A hairdresser turns this dial with the fingertips to set the tension of a pair of shears. It works as a nut on the pivot screw.

- Screw: M3.5 × 0.35, with a domed end 3.66 mm above the dial's underside. The end should stay visible.
- Below the dial, a plate that cannot turn carries four bumps on a 3 mm radius. Each is 0.1 mm high, 0.5 mm across the top and 0.7 mm at the base, and a spring pushes them up with 20 to 39 N.
- The dial's underside lies 0.76 mm down in a 9 mm round recess in the blade.
- Each click should move the dial by no more than 0.03 mm, and the setting must hold.
- Turned without tools, with damp or oily fingers. Disinfectant and wet hair.
- Quantity: 3,000 a year.

Fine steps come from thread and detents together: 0.35 mm / 16 = 0.022 mm a click. The sixteen detents are 140° cones, 1.05 mm wide and 0.19 mm deep, so the 0.1 mm bumps seat on the slopes and not on the bottom.

Passing a detent takes up to about 60 N mm, or 14 N at the rim. The rim is 2.6 mm high and stands 1.8 mm out of the recess, enough for two fingertips. It is drawn plain and knurled on the lathe. At 8.6 mm across, the dial clears the recess by 0.2 mm a side.

Brass C360 turns and taps cleanly at this size. Paint protects it from disinfectant. A 0.4 mm countersink underneath starts the fine thread without crossing it.

The top is slightly crowned, with a raised bead 5 mm across round the hole. It ends 3.2 mm up, so the screw's domed end shows in the middle.

The model, in OpenSCAD:

```openscad
// Dial.

$fn = 96;

PIVOT_THREAD = 3.5;
DETENT_RADIUS = 3;
DETENTS = 16;
DETENT_D = 1.05;
DETENT_ANGLE = 140;
DIAL_D = 8.6;
DIAL_RIM_H = 2.6;
DIAL_H = 3;
DIAL_EDGE = 0.3;
DIAL_LEAD_IN = 0.4;  // countersink, which starts the thread
BEAD_D = 5;
BEAD_H = 0.2;
DETENT_SLOPE = tan(90 - DETENT_ANGLE / 2);
eps = 0.01;

// The crown is level at the bead and falls to the rim
crown_w = DIAL_D / 2 - DIAL_EDGE - BEAD_D / 2;
crown_h = DIAL_H - DIAL_RIM_H;
crown_r = (crown_w^2 + crown_h^2) / (2 * crown_h);
crown_a = atan2(crown_h, crown_w);  // half of the arc's angle
crown_steps = 12;
crown = [
    for (i = [crown_steps:-1:0])
        let (a = 2 * crown_a * i / crown_steps)
        [BEAD_D / 2 + crown_r * sin(a), DIAL_H - crown_r * (1 - cos(a))]
];

// Crowned face with a bead round the screw's end; the rim is drawn plain, without its fine knurl
module body() {
    rotate_extrude()
        polygon(concat([
            [BEAD_D / 2 - BEAD_H, DIAL_H + BEAD_H],
            [PIVOT_THREAD / 2, DIAL_H + BEAD_H],
            [PIVOT_THREAD / 2, DIAL_LEAD_IN],
            [PIVOT_THREAD / 2 + DIAL_LEAD_IN, 0],
            [DIAL_D / 2, 0],
            [DIAL_D / 2, DIAL_RIM_H - DIAL_EDGE],
        ], crown));
}

module detent() {
    translate([0, 0, -eps])
        cylinder(
            h = DETENT_D / 2 * DETENT_SLOPE + eps,
            r1 = DETENT_D / 2 + eps / DETENT_SLOPE,
            r2 = 0
        );
}

module detents() {
    for (i = [0:DETENTS - 1])
        rotate([0, 0, i * 360 / DETENTS])
            translate([DETENT_RADIUS, 0, 0])
                detent();
}

difference() {
    body();
    detents();
}
```
